Sealed body for a pair of stereo cameras. Datum: the middle of its open face; depths run back from there, Y along the bar, Z up.

- Open face: a cover 180 x 47 mm with 5 mm corners and a gasket, held by M2.5 screws at (±84, ±19.5) and (±28, ±19.5), 4.7 mm of screw each.
- Inside: a carrier plate 152 x 28 x 4 mm with two 29 mm square cameras; plate and cameras stand 44 mm tall. It needs M3 threads at Y ±24 and 3 mm dowels at Y ±36, all 6 mm deep.
- Back: an arm bears at depth 57, with M4 screws at Y 9.5, Z ±10, 5 mm each.
- Top: a lamp shoe with M3 screws at depths 35 and 45, 4.5 mm each.
- Underneath: a panel socket M12 x 1.5 with 6 mm of thread, at depth 13, Y 42.

Dripping water. The whole bar weighs 1.2 kg and takes 3 g. The cameras must keep their aim to each other. 50 a year.

Aim and tightness both speak for one solid piece, so I mill it from a 6061 block, with the camera seat and the sealing rim cut from the same side.

The pocket is 164 x 31 mm and 47 mm deep. It gives the 44 mm stack 3 mm in front and the cameras 1 mm above and below. Its 8.5 mm corners let a 16 mm cutter reach the floor.

That leaves 8 mm walls, with the cover's screws in the middle of the rim. The same 8 mm takes the lamp shoe's M3 threads blind: the drill's point stops at about 7 mm. It also holds the socket's full thread.

The floor is 10 mm. From inside it takes the carrier's threads and dowels, from outside the arm's M4 holes, which end 8.5 mm deep. None of them breaks through. The socket's hole is the only one that pierces a wall, and it has its own O-ring. So nothing but that and the gasket has to be sealed.

The model, in build123d:

```python
"""Rear housing."""

from functools import cache
from build123d import *

PITCH = {2: 0.4, 2.5: 0.45, 3: 0.5, 4: 0.7, 5: 0.8, 6: 1, 8: 1.25, 10: 1.5}  # ISO 261
LEAD_JOINT = (12, 15, 8, 1, 22)
PRESS = 0.02
DOWN = Rot(180, 0, 0)
FORE = Rot(0, 90, 0)
AFT = Rot(0, -90, 0)
BOTH = (1, -1)


def facing(way, points):
    """Places at the points, with their Z axis turned the given way."""
    return [Pos(*point) * way for point in points]


def four(u, v):
    return [(a * u, b * v) for a in BOTH for b in BOTH]


LUG_Y = -3
EAR_T = 11
WASHER_T = 1
EAR_Y = LUG_Y - WASHER_T
REAR = (180, 47, 5)
REAR_POCKET = (164, 31, 8.5)
BAR_L = 57
BAR_FLOOR = 10
REAR_SCREWS = four(84, 19.5) + four(28, 19.5)
CAMERA_PLATE_SCREW_Y = 24
CAMERA_PLATE_PIN_Y = 36
BAR_PORT = (-13, 42)
ARM_SCREW_Z = 10
REAR_PANEL_X = -40
SHOE_FLOOR = 5.5
SHOE_SCREWS, SHOE_SCREW_L = (-5, 5), 10  # two, so that a light cannot turn its shoe


def turned(profile):
    """The solid that a half section of (radius, z) corners sweeps about Z."""
    with BuildPart() as piece:
        with BuildSketch(Plane.XZ):
            Polygon(*profile, align=None)
        revolve(axis=Axis.Z)
    return piece.part


def cut(places, shape):
    """Takes a hole of that shape out of the piece at each place."""
    with Locations(*places):
        add(shape, mode=Mode.SUBTRACT)


@cache
def hole(*steps, lead=0, point=False):
    """A stepped hole down from z = 0; steps are (diameter, depth), with a chamfer at the mouth and a drill's point if asked."""
    profile, z = [(0, 0)], 0
    if lead:
        profile, z = profile + [(steps[0][0] / 2 + lead, 0)], -lead
    for d, depth in steps:
        profile, z = profile + [(d / 2, z), (d / 2, -depth)], -depth
    return turned(profile + [(0, z - point * 0.3 * steps[-1][0])])


def tapped(m, grip, pitch=None):
    """A blind thread for a screw that enters by grip."""
    pitch = pitch or PITCH[m]
    return hole((m, round(grip + 1.6 * pitch, 1)), (round(m - pitch, 2), round(grip + 3.6 * pitch, 1)), point=True)


def dowel_seat(d, grip, fit=-PRESS):
    """A blind reamed hole for a dowel that enters by grip."""
    return hole((d + fit, grip + 0.5), (d - 0.2, grip + 1.5), point=True)


def track(length, width, radius, grow=0):
    """A rounded rectangle, grown all round; a full radius makes it a slot."""
    with BuildSketch() as sketch:
        if length == width == 2 * radius:
            Circle(radius + grow)
        elif width == 2 * radius:
            SlotOverall(length + 2 * grow, width + 2 * grow)
        else:
            RectangleRounded(length + 2 * grow, width + 2 * grow, radius + grow)
    return sketch.sketch


def pocket(size, depth):
    with BuildPart() as piece:
        extrude(track(*size), -depth)
    return piece.part


def upright(x):
    """The plane across the bar at x: its X runs along the bar and its Y up."""
    return Plane.YZ.offset(x)


def bar_housing(size, room, rim_screws, panel_x):
    """Only the socket's hole goes through a wall."""
    wall = (size[1] - room[1]) / 2
    with BuildPart() as piece:
        extrude(upright(0) * track(*size), -BAR_L)
        cut([upright(0).location], pocket(room, BAR_L - BAR_FLOOR))
        cut(facing(FORE, [(0, y, z) for y, z in rim_screws]), tapped(2.5, 4.7))
        cut(facing(FORE, [(BAR_FLOOR - BAR_L, s * CAMERA_PLATE_SCREW_Y, 0) for s in BOTH]), tapped(3, 6))
        cut(facing(FORE, [(BAR_FLOOR - BAR_L, s * CAMERA_PLATE_PIN_Y, 0) for s in BOTH]), dowel_seat(3, 6))
        cut([Pos(panel_x + x, 0, size[1] / 2) for x in SHOE_SCREWS], tapped(3, SHOE_SCREW_L - SHOE_FLOOR))
        cut(facing(DOWN, [(*BAR_PORT, -size[1] / 2)]), hole((LEAD_JOINT[0], wall)))  # M12 x 1.5
    return piece.part


with BuildPart() as piece:
    add(bar_housing(REAR, REAR_POCKET, REAR_SCREWS, REAR_PANEL_X))
    cut(facing(AFT, [(-BAR_L, EAR_T / 2 - EAR_Y, s * ARM_SCREW_Z) for s in BOTH]), tapped(4, 5))

result = piece.part
```
